This is the body of a small steering servo, between a bottom and a top cover. Heights are from the servo's base, x from its middle.
- Seams at 2.2 and 24, each with a 0.6 mm O-ring round a lip; the lower lip is the bottom cover's and reaches 3.1; outside to pass a 40.5 x 20.5 mm opening.
- Motor, 17 across, at x 9.2: face at 21.8, 4 mm pilot, two M1.6 screws 5.5 either side, clocking hole 1.6 at x 14.7.
- Output at x -9.6: 9 x 3 bearing from 21; potentiometer seated at 18.7, bush 6.4, screws 6.15 either side, key 1.2 wide and 1 high toward -x.
- Bushes, 3.5 outside, for gear pins: undersides at 22.6 (x 0.8) and 26.5 (x 9.2).
- First wheel, 14.5 across, turns at x 0.8 between 24.3 and 25.3 and meets the motor pinion, which ends at 25.4.
- A bell gear, bore 6.8, turns round x 9.2 from 25.6 up.
- Four 2 mm screws at x 17.15, y 7.15.
- Three-core lead leaves at -x, height 5.
- Control board, 35 x 17 x 0.8, its corners notched beyond x 14.9, y 4.9 to clear the screw columns, soldered to motor and potentiometer: its top is at 4.2, where foam below presses it against ribs in the body.
- Centres within 0.02; bearing load 125 N; splashes; 30,000 a year.

Seats for bearing, bushes, motor and potentiometer all belong in one piece, because their centres must hold 0.02 mm. At 30,000 a year I mould them to size in PA6-GF30 and correct the core pins after the first shots.

A deck 1.4 mm thick closes the top. The outer pin stands above the motor pinion, so a tower carries its bush. It is 6.4 mm across at the foot and tapers by 3 degrees a side, which leaves about 0.3 mm inside the bell. The core rises through the deck to form the tower's window for the first wheel, and 0.9 mm of roof remains under the bush.

Below, the case is open, so that motor and potentiometer go in together. A curved partition steadies the motor, and a peg under the deck clocks it. Columns in the corners guide the screws and take their clamping force. A lip round the deck locates the top cover. The lead leaves through a notch open at the lower seam, so its grommet slides in from below.

CAD program (FreeCAD, mm):

```python
"""Middle case."""

from math import cos, radians, sin, sqrt, tan
import FreeCAD as App
import Part
from FreeCAD import Vector

CASE_L = 40
CASE_W = 20
CORNER_R = 1.3
LOWER_SEAM, UPPER_SEAM = 2.2, 24
DRAFT = 0.5
TAPER = (UPPER_SEAM - LOWER_SEAM) * tan(radians(DRAFT))  # by which the draft narrows each side up to the upper seam
WALL, ROOM_R, BLEND_R = 1.2, 1, 0.4
UPPER_LIP_H = 1.2
UPPER_LIP_T = 0.9
LOWER_LIP_H = 0.9
LIP_INSET = 1.25
CORNER_LIP_H = 0.5  # round the screws the upper lip only backs its ring
LOWER_PLAY = 0.1
LIP_TOP = LOWER_SEAM + LOWER_LIP_H  # the columns stand on the bottom cover's corners, so that each screw clamps solid plastic
REBATE_W = 0.78
REBATE_H = 0.43
SCREW_X = 17.15
SCREW_Y = 7.15
COLUMN_R = 2.05
SCREW_GUIDE = 2.1
CORNERS = [(sx * SCREW_X, sy * SCREW_Y) for sx in (-1, 1) for sy in (-1, 1)]


class Teeth:
    def __init__(self, count, module, shift):
        self.count, self.module, self.shift = count, module, shift

    @property
    def pitch_r(self):
        return self.module * self.count / 2

    @property
    def tip_r(self):
        return self.pitch_r + self.module * (1 + self.shift)


MOTOR_PINION, WHEEL_1 = Teeth(9, 0.3, 0.4), Teeth(47, 0.3, -0.4)
PINION_3, OUTPUT_WHEEL = Teeth(12, 0.4, 0.35), Teeth(40, 0.4, -0.35)
OUTPUT_X = -9.6
CENTRE_X = OUTPUT_X + OUTPUT_WHEEL.pitch_r + PINION_3.pitch_r
MOTOR_X = CENTRE_X + WHEEL_1.pitch_r + MOTOR_PINION.pitch_r  # the outer pin stands over the motor
BUSH_L = 1.6
BUSH_SEAT_D = 3.46
BUSH_BOSS_D = 5.6
DECK_BUSH_Z = 22.6
TOWER_BUSH_Z = 26.5
BUSH_PROUD = 0.2
TOWER_D, TOWER_DRAFT, TOWER_ROOF_Z, WHEEL_ROOM = 6.4, 3, 25.6, 0.3
LOWER_BEARING, LOWER_BEARING_Z = (5, 9, 3), 21
SEAT_LEAD = 0.3
LOWER_PRESS = 0.04
DECK_T = 1.4
MOTOR_D = 17
MOTOR_Z = 21.8
MOTOR_PILOT_D = 4
MOTOR_SCREW_Y = 5.5
MOTOR_SCREW_D = 1.6
MOTOR_SCREW_SINK = 0.4
MOTOR_HEAD_D = 3.2
PEG_X = 5.5
PEG_D = 1.5
PEG_L = 1.2
PARTITION_T, PARTITION_ARC, PARTITION_GAP, MOTOR_PLAY = 1.15, 48, 0.15, 0.08
PARTITION_R = MOTOR_D / 2 + PARTITION_GAP + PARTITION_T / 2
WEB_X, WEB_Y = MOTOR_X - PARTITION_R * cos(radians(PARTITION_ARC)), PARTITION_R * sin(radians(PARTITION_ARC))  # where it turns to the side walls
POT_Z = 18.7
POT_BODY = 9
POT_BUSH_D = 6.4
POT_PILOT_PLAY = 0.08
POT_SCREW_Y = 6.15
POT_SCREW_D = 1.7
POT_EAR_W = 3.6
POT_KEY_W, POT_KEY_H, POT_KEY_PLAY = 1.2, 1, 0.1  # a key beside the bush clocks it in a notch of its seat
BOARD_T = 0.8
BOARD_Z = 3.4
LEDGE_X, LEDGE_Y = 13.9, 7.7
GROMMET_W = 7
GROMMET_TOP = 6.2


def slope(height, angle=DRAFT):
    return height * tan(radians(angle))


def rod(d, z0, z1, places=((0, 0),), draft=0):
    """Upright cylinders, d across at z0 and narrowing toward z1 by the draft."""
    height = abs(z1 - z0)
    ends = (d / 2, d / 2 - slope(height, draft))[::1 if z1 > z0 else -1]
    bases = [Vector(x, y, min(z0, z1)) for x, y in places]
    if draft:
        return [Part.makeCone(ends[0], ends[1], height, base) for base in bases]
    return [Part.makeCylinder(d / 2, height, base) for base in bases]


def rounded(z, corners):
    """A level outline with square corners, each given as x, y and its radius."""
    points = [Vector(x, y, z) for x, y, r in corners]
    arcs = []
    for i, (x, y, r) in enumerate(corners):
        p = points[i]
        back = (points[i - 1] - p).normalize()
        ahead = (points[(i + 1) % len(points)] - p).normalize()
        middle = p + (back + ahead) * (r * (1 - 1 / sqrt(2)))
        arcs.append((p + back * r, middle, p + ahead * r, r))
    edges = []
    for i, (start, middle, end, r) in enumerate(arcs):
        if r > 0:
            edges.append(Part.Arc(start, middle, end).toShape())
        following = arcs[(i + 1) % len(arcs)][0]
        if end.distanceToPoint(following) > 1e-6:
            edges.append(Part.LineSegment(end, following).toShape())
    return Part.Wire(edges)


def rectangle(z, length, width, corner=0, x=0, y=0):
    """A level rectangle centred on x, y."""
    return rounded(z, [(x + sx * length / 2, y + sy * width / 2, corner) for sx, sy in ((1, -1), (1, 1), (-1, 1), (-1, -1))])


def prism(outline, height):
    return Part.Face(outline).extrude(Vector(0, 0, height))


def drafted(outline, z0, z1, angle=DRAFT):
    """A prism from z0 to z1 that narrows by the angle; outline(z, inset) draws its section."""
    return Part.makeLoft([outline(z0, 0), outline(z1, slope(abs(z1 - z0), angle))], True, True)


def plan(z, grow, corner):
    """The case's outline at a height, grown on every side."""
    return rectangle(z, CASE_L + 2 * grow, CASE_W + 2 * grow, corner)


def corner_patches(z, r):
    """Four patches that reach from radius r round each case screw out past the corner."""
    reach = 4
    return [
        rectangle(z, 2 * r + reach, 2 * r + reach, r, sx * (SCREW_X + reach / 2), sy * (SCREW_Y + reach / 2))
        for sx in (-1, 1) for sy in (-1, 1)
    ]


def between_columns(z, grow, column_r, blend=0.8):
    """The case's outline, less a column round the screw in each corner."""
    x, y = CASE_L / 2 + grow, CASE_W / 2 + grow
    column_x, column_y = SCREW_X - column_r, SCREW_Y - column_r
    quarter = [(x, column_y, blend), (column_x, column_y, column_r), (column_x, y, blend)]
    corners = []
    for sx, sy in ((1, 1), (-1, 1), (-1, -1), (1, -1)):
        turn = quarter if sx * sy > 0 else quarter[::-1]
        corners += [(sx * px, sy * py, r) for px, py, r in turn]
    return rounded(z, corners)


def lip_outline(z, grow, gap=0):
    """The outside of a seam's lip, or a line that runs round it at that gap."""
    return plan(z, grow - LIP_INSET + gap, ROOM_R + gap)


def socket_seam(z, top, grow, play):
    """The room at a seam for the other piece's lip, with the rebate for its ring."""
    room = prism(lip_outline(z, grow, play), top - z)
    return room.fuse(prism(lip_outline(z, grow, REBATE_W), REBATE_H)).removeSplitter()


def seat(d, mouth, floor, places):
    """A round seat with its lead-in."""
    lead = mouth + (SEAT_LEAD if floor > mouth else -SEAT_LEAD)
    return rod(d, mouth, floor, places) + rod(d + 2 * SEAT_LEAD, mouth, lead, places, draft=45)


def lead_notch(x):
    """The notch for the grommet in the end wall."""
    low = GROMMET_W / 2
    high = low - (GROMMET_TOP - LOWER_SEAM) / tan(radians(88))
    points = [(-low, LOWER_SEAM), (low, LOWER_SEAM), (high, GROMMET_TOP), (-high, GROMMET_TOP), (-low, LOWER_SEAM)]
    return Part.Face(Part.makePolygon([Vector(x, y, z) for y, z in points]))


def middle_case_skin():
    """The outside, with the gear deck: lip, tower, and seats for the lower bearing and two bushes."""
    motor, screws = [(MOTOR_X, 0)], [(MOTOR_X, -MOTOR_SCREW_Y), (MOTOR_X, MOTOR_SCREW_Y)]
    tower_top = TOWER_BUSH_Z + BUSH_L - BUSH_PROUD
    skin = drafted(lambda z, inset: plan(z, -inset, CORNER_R + TAPER - inset), LOWER_SEAM, UPPER_SEAM)
    # The deck
    lip = prism(lip_outline(UPPER_SEAM, -TAPER), UPPER_LIP_H)
    lip = lip.makeChamfer(SEAT_LEAD, [e for e in lip.Edges if e.CenterOfMass.z > UPPER_SEAM + UPPER_LIP_H - 0.01])
    skin = skin.fuse(lip)
    skin = skin.cut(prism(between_columns(UPPER_SEAM, -TAPER - LIP_INSET - UPPER_LIP_T, COLUMN_R, blend=0.4), UPPER_LIP_H))
    skin = skin.cut([prism(patch, UPPER_LIP_H) for patch in corner_patches(UPPER_SEAM + CORNER_LIP_H, COLUMN_R + 0.5)])
    skin = skin.removeSplitter()
    skin = skin.fuse(rod(TOWER_D, UPPER_SEAM, tower_top, motor, draft=TOWER_DRAFT)).removeSplitter()
    skin = skin.cut(seat(BUSH_SEAT_D, tower_top, TOWER_BUSH_Z, motor))
    skin = skin.cut(seat(BUSH_SEAT_D, UPPER_SEAM, DECK_BUSH_Z, [(CENTRE_X, 0)]))
    skin = skin.cut(seat(LOWER_BEARING[1] - LOWER_PRESS, UPPER_SEAM, LOWER_BEARING_Z, [(OUTPUT_X, 0)]))
    skin = skin.cut(rod(MOTOR_HEAD_D + 0.2, UPPER_SEAM - MOTOR_SCREW_SINK, UPPER_SEAM, screws))
    return skin.removeSplitter()


def partition():
    """The curved wall that steadies the motor and the four ribs."""
    top, bottom, motor = UPPER_SEAM - DECK_T, BOARD_Z + BOARD_T, [(MOTOR_X, 0)]

    def block(length, width, x, y):
        return drafted(lambda z, inset: rectangle(z, length - 2 * inset, width - 2 * inset, 0, x, y), top, bottom)

    walls = rod(2 * PARTITION_R + PARTITION_T, top, bottom, motor, draft=DRAFT)[0]
    walls = walls.cut(rod(2 * PARTITION_R - PARTITION_T, top, bottom, motor, draft=-DRAFT))
    walls = walls.common(block(CASE_W, CASE_L, WEB_X + PARTITION_T / 2 - CASE_W / 2, 0))
    ribs = []
    for x, y in ((WEB_X, WEB_Y), (-LEDGE_X, LEDGE_Y), (LEDGE_X, LEDGE_Y)):
        for way in (-1, 1):
            ribs.append(block(PARTITION_T, CASE_W / 2 - y, x, way * (y + CASE_W / 2) / 2))
    return walls.fuse(ribs).removeSplitter()


def middle_case_room():
    """The inside, open below: motor pocket, potentiometer seat, screw holes, the tower's window and the lead's notch.."""
    start, under_deck, output, motor = LIP_TOP, UPPER_SEAM - DECK_T, [(OUTPUT_X, 0)], [(MOTOR_X, 0)]
    motor_screws = [(MOTOR_X, -MOTOR_SCREW_Y), (MOTOR_X, MOTOR_SCREW_Y)]
    window = rod(TOWER_D + 2 * slope(UPPER_SEAM - MOTOR_Z, TOWER_DRAFT), MOTOR_Z, TOWER_ROOF_Z, motor, draft=TOWER_DRAFT)[0]
    window = window.common(rod(2 * (WHEEL_1.tip_r + WHEEL_ROOM), TOWER_ROOF_Z, MOTOR_Z, [(CENTRE_X, 0)], draft=-1)[0])
    window = window.fuse(rod(MOTOR_PILOT_D + 0.05, MOTOR_Z, TOWER_ROOF_Z, motor, draft=DRAFT)).removeSplitter()

    room = drafted(lambda z, inset: between_columns(z, -WALL - inset, COLUMN_R + inset, 0.8 - inset), start, under_deck)
    room = room.makeFillet(BLEND_R, [e for e in room.Edges if e.CenterOfMass.z > under_deck - 0.01])
    room = room.fuse(rod(MOTOR_D + 2 * MOTOR_PLAY, MOTOR_Z + BLEND_R, start, motor, draft=-DRAFT)).removeSplitter()
    room = room.cut(partition())
    # Pads for the motor's face, its peg, and the boss under the centre pin
    room = room.cut(rod(TOWER_D + 2.4, MOTOR_Z, under_deck, motor, draft=-5))
    room = room.cut(rod(MOTOR_HEAD_D + 1.2, MOTOR_Z, under_deck, motor_screws, draft=-5))
    room = room.cut(rod(PEG_D, MOTOR_Z - PEG_L + SEAT_LEAD, under_deck, [(MOTOR_X + PEG_X, 0)]))
    room = room.cut(rod(PEG_D, MOTOR_Z - PEG_L + SEAT_LEAD, MOTOR_Z - PEG_L, [(MOTOR_X + PEG_X, 0)], draft=45))
    room = room.cut(rod(BUSH_BOSS_D, MOTOR_Z, under_deck, [(CENTRE_X, 0)], draft=-5))
    # Bearing boss, and the potentiometer's seat with its two screw bosses and the notch for its key
    room = room.cut(rod(LOWER_BEARING[1] + 2 * WALL, LOWER_BEARING_Z - 1, under_deck, output, draft=-2))
    room = room.cut(rod(POT_BUSH_D + 2 * WALL, POT_Z, under_deck, output, draft=-1))
    ears = drafted(
        lambda z, inset: rectangle(
            z, POT_EAR_W - 2 * inset, 2 * POT_SCREW_Y + POT_EAR_W - 2 * inset, POT_EAR_W / 2 - inset, OUTPUT_X
        ),
        POT_Z, under_deck, -DRAFT,
    )
    room = room.cut(ears).removeSplitter()
    room = room.fuse(seat(POT_BUSH_D + POT_PILOT_PLAY, POT_Z, LOWER_BEARING_Z, output))
    key_l, key_w = POT_BODY / 2 + 0.5, POT_KEY_W + POT_KEY_PLAY
    room = room.fuse(Part.makeBox(key_l, key_w, POT_KEY_H + POT_KEY_PLAY, Vector(OUTPUT_X - key_l, -key_w / 2, POT_Z)))
    room = room.fuse(rod(POT_SCREW_D + 0.1, UPPER_SEAM, POT_Z, [(OUTPUT_X, -POT_SCREW_Y), (OUTPUT_X, POT_SCREW_Y)], draft=-DRAFT))
    room = room.fuse(window).removeSplitter()
    room = room.fuse(rod(MOTOR_SCREW_D + 0.2, MOTOR_Z, UPPER_SEAM - MOTOR_SCREW_SINK, motor_screws))
    room = room.fuse(rod(SCREW_GUIDE, UPPER_SEAM + CORNER_LIP_H, start, CORNERS, draft=-DRAFT))
    room = room.fuse(socket_seam(LOWER_SEAM, start, 0, LOWER_PLAY)).removeSplitter()
    notch_l = WALL + 0.5
    room = room.fuse(lead_notch(-CASE_L / 2 - notch_l).extrude(Vector(2 * notch_l, 0, 0)))
    return room.removeSplitter()


def make_middle_case():
    return middle_case_skin().cut(middle_case_room()).removeSplitter()


result = make_middle_case()
Part.show(result)
```
